On a powered leg frame, this piece backs the left thigh's motor housing and carries the thigh cuff. Heights are above the knee's axis; depths run toward the wearer from the middle of the thigh plate.

- Thigh plate: 6 mm thick, 22 wide, with a 74 mm disc at 245.
- Sliding thigh bar: 22 × 6, its middle at depth 26. Two bolts, in spacers 10 mm across, join bar and plate at 200 and 300.
- Belt: depth 5 to 20. Its upper pulley, at 245, reaches depth 21.
- Motor screws: four, 19.4 mm to each side of and above and below 245. They slide 1.5 mm up and down to tension the belt, and a key must reach them.
- Front housing: meets the clamp at the plate's outer face, from 148 to 288, up to 102 wide, and along a neck 48 wide from there up to 316; M3 screws at 270, 42 to each side.
- Cuff: centred at 168, face at depth 34, four M4 screws at 33 × 20. It pulls up to 230 N.

12 a year.

Plate, belt and bar lie one behind the other, and the clamp has to fill the gaps between them. At 12 a year that is a print: PETG, solid, with the cuff face on the bed.

A spine 48 mm wide holds the bar in a slot with 0.3 mm of play all round, so it still slides for adjustment. The tight place is the wall between bar and belt. Below 213 mm, where the cuff pulls, it is 1.9 mm thick. Higher up the pulley needs the room, and only 0.9 mm is left.

The cuff's four threaded inserts sit beside the bar's slot, not behind it, and each takes about 58 N of a pull straight off the face. The leg's drives load the cuff fore and aft, though, at the middle of the thigh, 77 mm beyond the face. That pries the cuff off: 230 × 77 / 33 / 2 is about 270 N on each insert of one pair, which an M4 insert melted into solid PETG still holds. Four 6 mm holes let a key through to the motor's screws. Round the spine a flange follows the front housing's outline, and the heads of the housing's two screws bear on it. It starts 28 mm above the bed and reaches up to 27 mm past the spine, so it is printed on support. Pockets beside the bar save weight. The front edge also has a round, hollowed lobe, a lug and some ribs.

The part in build123d (millimetres):

```python
"""Thigh clamp L. x points away from the wearer, so a depth is -x; y points backward, and z up from the knee's axis."""

import math
from collections import namedtuple
from functools import cache
from build123d import *

X, Y, Z = Vector(1, 0, 0), Vector(0, 1, 0), Vector(0, 0, 1)
CENTRE = (0, 0)
CUT = Mode.SUBTRACT


def polar(radius, angle):
    return radius * math.cos(math.radians(angle)), radius * math.sin(math.radians(angle))


def around(radius, count, first=0):
    return [polar(radius, first + 360 * k / count) for k in range(count)]


Fixing = namedtuple("Fixing", "head d length spots way grip end")
Cuff = namedtuple("Cuff", "half flat side root columns screw reach tail")
THIGH = 415
THIGH_AHEAD = 50
PLAY = 0.3
BAR_WIDTH = 22
BAR_THICK = 6
SPACER_D, SPACER, WASHER = 10, 20, 0.5
CLEARANCE = {2.2: 2.6, 2.5: 2.9, 3: 3.4, 4: 4.5, 5: 5.5}
HEAD_ROOM = {2.2: 5, 2.5: 5.5, 3: 6.5, 4: 8.5, 5: 10.5}
INSERT_LENGTH = {3: 4, 4: 6}
CAN_D = 74
GEAR_D = 60
GEAR_SCREWS = around(27.5, 4, 45)
FACE = BAR_THICK / 2
KNEE_AT = (SPACER + BAR_THICK, -THIGH_AHEAD, -THIGH)
MOTOR_Z = 245
BELT_X = -20
PULLEY_X = (-21, -4)
MOTOR_FIX = Fixing("Cap", 3, 12, [(-FACE - WASHER, y, MOTOR_Z + z) for y, z in GEAR_SCREWS], X, BAR_THICK + WASHER, "lock")
THIGH_BOLT_FIX = Fixing("Cap", 5, 35, [(-FACE - SPACER - BAR_THICK, 0, z) for z in (200, 300)], X, SPACER + BAR_THICK, "lock")
SHIELD = [(28, 148, 3), (31, 208, 5), (50, 225, 9), (51, 278, 9), (37, 288, 9)]
CLAMP_X = -34
CLAMP_TOP = 316
LID_FIX = Fixing("Cap", 3, 50, [(-6, y, 270) for y in (-42, 42)], X, 44, "insert")
THIGH_CUFF, THIGH_CUFF_Z = Cuff(88, 24, 26, 10, (-16.5, 16.5), 16, 6, 120), 168  # the last figure is the cuff's height
CUFF_ROWS = (-10, 10)
PLANES = {"x": Location(Plane.YZ), "y": Location(Plane.XZ), "z": Location()}


def frame(origin, way, across=None):
    """A place whose z points along way."""
    way = Vector(way).normalized()
    across = Vector(across) if across is not None else X if abs(way.X) < 0.9 else Y
    return Location(Plane(origin, across - way * across.dot(way), way))


def outline(corners):
    """A face from corners (u, v) or (u, v, radius)."""
    with BuildSketch() as sketch:
        Polygon(*[c[:2] for c in corners], align=None)
        for u, v, radius in (c for c in corners if len(c) > 2 and c[2]):
            fillet(sketch.vertices().sort_by_distance((u, v, 0))[0], radius)
    return sketch.face()


def rect(u0, u1, v0, v1, radius=0):
    return outline([(u0, v0, radius), (u1, v0, radius), (u1, v1, radius), (u0, v1, radius)])


def disc(d, at=CENTRE):
    return Face(Wire.make_circle(d / 2, Plane((*at, 0))))


def hexagon(across, at=CENTRE):
    return outline([(at[0] + u, at[1] + v) for u, v in around(across / math.sqrt(3), 6)])


def both_sides(half):
    """The corners of an outline that is the same to both sides of u = 0."""
    return half + [(-c[0], *c[1:]) for c in reversed(half)]


def grown(face, by):
    return Face(face.outer_wire().offset_2d(by))


def pad(axis, face, start, end, mode=Mode.ADD, bevel=(0, 0)):
    """Extrudes a sketch along x (drawn in y, z), y (in x, z), z (in x, y) or a frame's z. bevel: chamfers at start and end."""
    place = PLANES[axis] if isinstance(axis, str) else axis
    if isinstance(axis, str) and axis == "y":
        start, end, bevel = -end, -start, bevel[::-1]
    solids = []
    for one in face if isinstance(face, list) else [face]:
        solid = extrude(Pos(0, 0, start) * one, end - start, dir=Z, mode=Mode.PRIVATE).solid()
        for size, side in zip(bevel, (0, -1)):
            if size:
                solid = solid.chamfer(size, None, solid.faces().sort_by(Axis.Z)[side].outer_wire().edges())
        solids.append(place * solid)
    add(solids, mode=mode)


def cut(axis, face, start, end):
    pad(axis, face, start, end, CUT)


def boss(axis, spots, d, start, end, bevel=(0, 0)):
    pad(axis, [disc(d, spot) for spot in (spots if isinstance(spots, list) else [spots])], start, end, bevel=bevel)


def bore(axis, spots, d, start, end):
    cut(axis, [disc(d, spot) for spot in (spots if isinstance(spots, list) else [spots])], start, end)


def screw_holes(fix, head_room=0, nut_room=0):
    """Clearance holes for a fixing, with counterbores for its heads and hexagon pockets for its nuts."""
    for spot in fix.spots:
        place = frame(spot, fix.way)
        bore(place, CENTRE, CLEARANCE[fix.d], 0, fix.length + 1)
        if head_room:
            bore(place, CENTRE, HEAD_ROOM[fix.d], -head_room, 0)
        if nut_room:
            cut(place, hexagon(NUTS[fix.d][0] + PLAY), fix.grip, fix.grip + nut_room)


def insert_holes(fix):
    for spot in fix.spots:
        bore(frame(spot, fix.way), CENTRE, fix.d + 1, fix.grip, max(fix.grip + INSERT_LENGTH[fix.d], fix.length) + 1)


NUTS = {3: (5.5, 2.4, 4), 4: (7, 3.2, 5), 5: (8, 4.7, 6.2), 6: (10, 5.2, 7)}  # across flats, hexagon's height, whole height


def cuff_spots(cuff):
    return [(y, z) for y in cuff.columns for z in CUFF_ROWS]


def cuff_fix(cuff, face=0, y=0, z=0):
    grip = cuff.screw - cuff.reach
    return Fixing("Button", 4, cuff.screw, [(face - grip, y + u, z + v) for u, v in cuff_spots(cuff)], X, grip, "lock")


def bar_section(x=0, y=0):
    return rect(x - FACE - PLAY, x + FACE + PLAY, y - BAR_WIDTH / 2 - PLAY, y + BAR_WIDTH / 2 + PLAY)


def on_plate(spots):
    return [tuple(spot)[1:] for spot in spots]


THIGH_PLATE_TOP = 310


def thigh_plate_face(margin=0):
    with BuildSketch() as sketch:
        Circle(GEAR_D / 2 + 1)
        with Locations((0, MOTOR_Z)):
            Circle(CAN_D / 2)
        add(rect(-BAR_WIDTH / 2, BAR_WIDTH / 2, 0, THIGH_PLATE_TOP, 4))
        fillet([v for v in sketch.vertices() if abs(abs(v.X) - BAR_WIDTH / 2) < 0.01 and v.Y < 290], 6)
    return grown(sketch.face(), margin) if margin else sketch.face()


def shield(margin=0):
    face = outline(both_sides(SHIELD))
    return grown(face, margin) if margin else face


CLAMP_SPINE = (CLAMP_X, FACE, -24, 24, 3)
CLAMP_ROLL = (-38, 188), 46  # the round lobe at its front
CLAMP_LUG = (-44, -20, 170, 196, 3)
CLAMP_RIBS = [(-52, -20, 268, 286, 3), (-58, -46, 238, 260, 3), (-40, -32, 205, 260, 2), (-50, -20, 253, 260)]
CLAMP_LUG_HOLE = (-44, 183), 5
CLAMP_ROLL_HOLLOW = (-42, 188), 32
CLAMP_POCKETS = [(-21.5, -14, 190, 310, 2), (14, 21.5, 190, 310, 2)]
CLAMP_NECK_POCKETS = [(-21, -8, 280, 313, 2), (8, 21, 280, 313, 2)]
BELT_WAY = [(21, SHIELD[0][1]), (21, MOTOR_Z - 32), (18, MOTOR_Z - 28), (18, MOTOR_Z + 46, 4)]
BELT_GAP, CLAMP_FLOOR = 0.8, both_sides(BELT_WAY[:2])  # the floor holds the cuff's end of the clamp on the bar, and is thicker there than under the pulley


@cache
def make_thigh_clamp_l():
    """The back of the thigh housing: it covers the belt, guides the thigh bar and carries the cuff."""
    bottom, bar_x = SHIELD[0][1], -KNEE_AT[0]
    with BuildPart() as part:
        pad("x", shield(), -6, FACE)
        pad("z", rect(*CLAMP_SPINE), bottom, CLAMP_TOP, bevel=(0, 1))
        boss("x", *CLAMP_ROLL, CLAMP_X, -14, bevel=(1.5, 1.5))
        pad("x", rect(*CLAMP_LUG), -14, -8)
        pad("x", [rect(*rib) for rib in CLAMP_RIBS], CLAMP_X, -22)
        bore("x", *CLAMP_LUG_HOLE, -16, -8)
        bore("x", *CLAMP_ROLL_HOLLOW, CLAMP_X, -18)
        cut("x", [rect(*pocket) for pocket in CLAMP_POCKETS], CLAMP_X, PULLEY_X[0] - 3.2)
        cut("x", [rect(*pocket) for pocket in CLAMP_NECK_POCKETS], PULLEY_X[0] + 1, FACE)
        cut("x", thigh_plate_face(PLAY), -FACE, FACE)
        cut("x", outline(both_sides(BELT_WAY)), PULLEY_X[0] - BELT_GAP, FACE)
        pad("x", outline(CLAMP_FLOOR), PULLEY_X[0] - BELT_GAP, BELT_X - BELT_GAP)
        bore("x", on_plate(MOTOR_FIX.spots), 10.5, -8, -FACE)
        bore("x", on_plate(MOTOR_FIX.spots), 6, CLAMP_X, -8)  # a key reaches the motor's screws through these to tension the belt
        cut("z", bar_section(bar_x), bottom, CLAMP_TOP)
        bore("x", on_plate(THIGH_BOLT_FIX.spots), SPACER_D + PLAY, CLAMP_X, -FACE)
        screw_holes(LID_FIX, head_room=30)
        insert_holes(cuff_fix(THIGH_CUFF, CLAMP_X, z=THIGH_CUFF_Z))
    return part.part


result = make_thigh_clamp_l()
```
